Grain lifted by an auger packs against this wall and so pushes a floating machine forward. The wall closes the front of a channel that widens to the rear.

Requirements, measured from the middle of the wall's front face at the level of the sole:

- It reaches from the sole up to the deck's underside at 219 mm. The deck is 3 mm thick and has two slots of 20.4 x 3.4 mm at x = ±40.
- The channel's 3 mm side walls have outer faces that splay at 19° from corners at x = ±79. They begin 30 mm along from those corners.
- Two carrying ribs meet the front face at x = ±48.5. Each has a tab 20 mm high, 3 mm thick and 2.5 mm long, centred at a height of 159 mm.
- Through the ribs comes the whole machine's weight, 430 N, hung 250 mm ahead of the wall.
- Moist, abrasive grain on the rear face.
- 200 pieces a year.

The side walls begin 30 mm along from the corners, so this piece has to turn both corners itself. I fold it from one 3 mm sheet of aluminium 5052, with a flange at each end bent through 71°. The brake then sets the 19° splay, and the side walls simply butt on in line. The corner itself has no weld, only an inside radius of 4 mm.

Two tabs on the top edge drop into the deck's slots and place the wall. They are 2.5 mm high and so end below the deck's upper face.

Each rib gets a slot of 20.4 x 3.4 mm, 0.2 mm larger a side than its tab. The tabs are shorter than the sheet is thick, so nothing sticks out into the grain. The slots lie 60 mm below the deck, where they hold the ribs square for welding.

Laser and brake need no tool of their own for this shape.

The part in CadQuery (millimetres):

```python
"""Front wall. The grain presses on it and drives the machine. Its two flanges butt on the side walls."""

import math
import cadquery as cq


def sin(angle):
    return math.sin(math.radians(angle))


def cos(angle):
    return math.cos(math.radians(angle))


def tan(angle):
    return math.tan(math.radians(angle))


DECK_Z = 222
PLATE_T = 3  # deck, chamber and ribs
WELD_GAP = 0.2
UNDER_DECK = DECK_Z - PLATE_T
CHAMBER_HALF = 79  # half the front wall
SPLAY = 19
CHAMBER_BEND = 4
WALL_FLANGE = 30
TAB_X = 40  # two tabs locate the front wall in the deck
TAB_W = 20
TAB_H = 2.5
TAB_SLOT = (TAB_W + 2 * WELD_GAP, PLATE_T + 2 * WELD_GAP)
RIB_TAB = 60  # so far under the deck each rib has a tab in its wall
WALL_SETBACK = (CHAMBER_BEND + PLATE_T) * tan((90 - SPLAY) / 2)
HANDLE_HOLES = 120
BOSS_D = 20
HANDLE_RIB_X = (HANDLE_HOLES - BOSS_D - PLATE_T) / 2  # a rib beside each boss takes the handle's load off the skin


def side(along, depth):
    """A point of the flange, so far along its outer face and so deep in the plate."""
    return (
        CHAMBER_HALF + along * sin(SPLAY) - depth * cos(SPLAY),
        along * cos(SPLAY) + depth * sin(SPLAY),
    )


half = CHAMBER_HALF - WALL_SETBACK
tab = cq.Workplane(origin=(TAB_X, PLATE_T / 2, UNDER_DECK)).box(
    TAB_W, PLATE_T, TAB_H, centered=(True, True, False)
)
rib_slot = cq.Workplane(origin=(HANDLE_RIB_X, 0, UNDER_DECK - RIB_TAB)).box(
    TAB_SLOT[1], 3 * PLATE_T, TAB_SLOT[0]
)

wall = (
    cq.Workplane("XY")
    .moveTo(0, 0)
    .lineTo(half, 0)
    .tangentArcPoint(side(WALL_SETBACK, 0), relative=False)
    .lineTo(*side(WALL_FLANGE, 0))
    .lineTo(*side(WALL_FLANGE, PLATE_T))
    .lineTo(*side(WALL_SETBACK, PLATE_T))
    .tangentArcPoint((half, PLATE_T), relative=False)
    .lineTo(0, PLATE_T)
    .close()
    .extrude(UNDER_DECK)
    .union(tab)
    .cut(rib_slot)
    .mirror("YZ", union=True)
)

result = wall
```
